A pipetting workstation has two side frames of 8 mm soft aluminium plate, and under a level edge of each a roller pulls upward with up to 500 N when tips are loaded. This part takes the roller's pressure in place of the bare edge. From the front end of that edge, the roller (bronze, 12 mm diameter) bears along the first 10 mm, at a level 3 mm below the edge. Its tread spans from 6.4 mm inside the plate's mid-plane to 1 mm outside it. An M3 thread, 8 mm deep, enters the edge on the mid-plane, 17 mm back. The plate is 27 mm deep above the edge, and the roller's leg passes 6.9 mm inside the mid-plane. Yearly need: 600.

The bare edge would meet only 5 mm of the tread, because the roller sits inboard of the plate. That gives about 510 MPa, too much for soft aluminium. A 12 mm wide shoe meets 7 mm and brings it to about 430 MPa, on 7075-T6, which carries it. It still clears the passing leg by 0.9 mm.

The floor is 3 mm thick, as the roller's level asks. Two cheeks rise 15 mm beside the plate, with 0.1 mm of play each side. They stop the shoe turning on its single screw and steady the overhanging edge. They taper from 1.9 to 1 mm.

The M3 screw is countersunk, and its recess starts 13.6 mm back, beyond the roller's last contact. The shoe is 22 mm long with one constant section, so its outside is milled on end and faced to length. The slot between the cheeks is milled from its open top with a square-ended cutter, which leaves the floor's corners sharp. Cut on end, they would keep the cutter's radius, and that of a 4 mm cutter would hold the plate's square edges 1.4 mm off the floor.

The model, in build123d:

```python
"""Hook shoe. Hard catch under a side frame's hook.
x = 0 is the plate's mid-plane, y = 0 the front end of its edge, and z = 0 the roller's level, 3 mm below the edge."""

from build123d import *

FRAME_T = 8
HOOK_Y, SHOE_L, SHOE_T, SHOE_SCREW_Y = 37, 22, 3, 54
CLEARANCE = {3: 3.4, 4: 4.5, 5: 5.5, 6: 6.6}
DOWN = [0, 0, -1]
HANGING = (Align.CENTER, Align.CENTER, Align.MAX)


def outline(*corners):
    """A polygon; a third number rounds that corner."""
    Polygon(*[corner[:2] for corner in corners], align=None)
    for u, v, radius in (corner for corner in corners if len(corner) == 3):
        fillet(vertices().sort_by_distance((u, v, 0))[0], radius)


def on(way, level, points):
    """Places on the face that looks along `way`; the points give the other two coordinates."""
    k = [abs(c) for c in way].index(1)
    return [Plane((*p[:k], level, *p[k:]), z_dir=way).location for p in points]


def drill(places, *steps):
    with Locations(*places):
        for d, depth in steps:
            Cylinder(d / 2, depth, align=HANGING, mode=Mode.SUBTRACT)


def countersink(places, d, through):
    drill(places, (CLEARANCE[d], through))
    with Locations(*places):
        Cone(d / 2, 1.12 * d, 0.62 * d, align=HANGING, mode=Mode.SUBTRACT)


gap = FRAME_T / 2 + 0.1
with BuildPart() as part:
    with BuildSketch(Plane.XZ):
        outline((-6, 0), (6, 0), (6, SHOE_T), (gap + 1, 18), (gap, 18), (gap, SHOE_T), (-gap, SHOE_T), (-gap, 18), (-gap - 1, 18), (-6, SHOE_T))
    extrude(amount=-SHOE_L)
    countersink(on(DOWN, 0, [(0, SHOE_SCREW_Y - HOOK_Y)]), 3, SHOE_T)

result = part.part
```
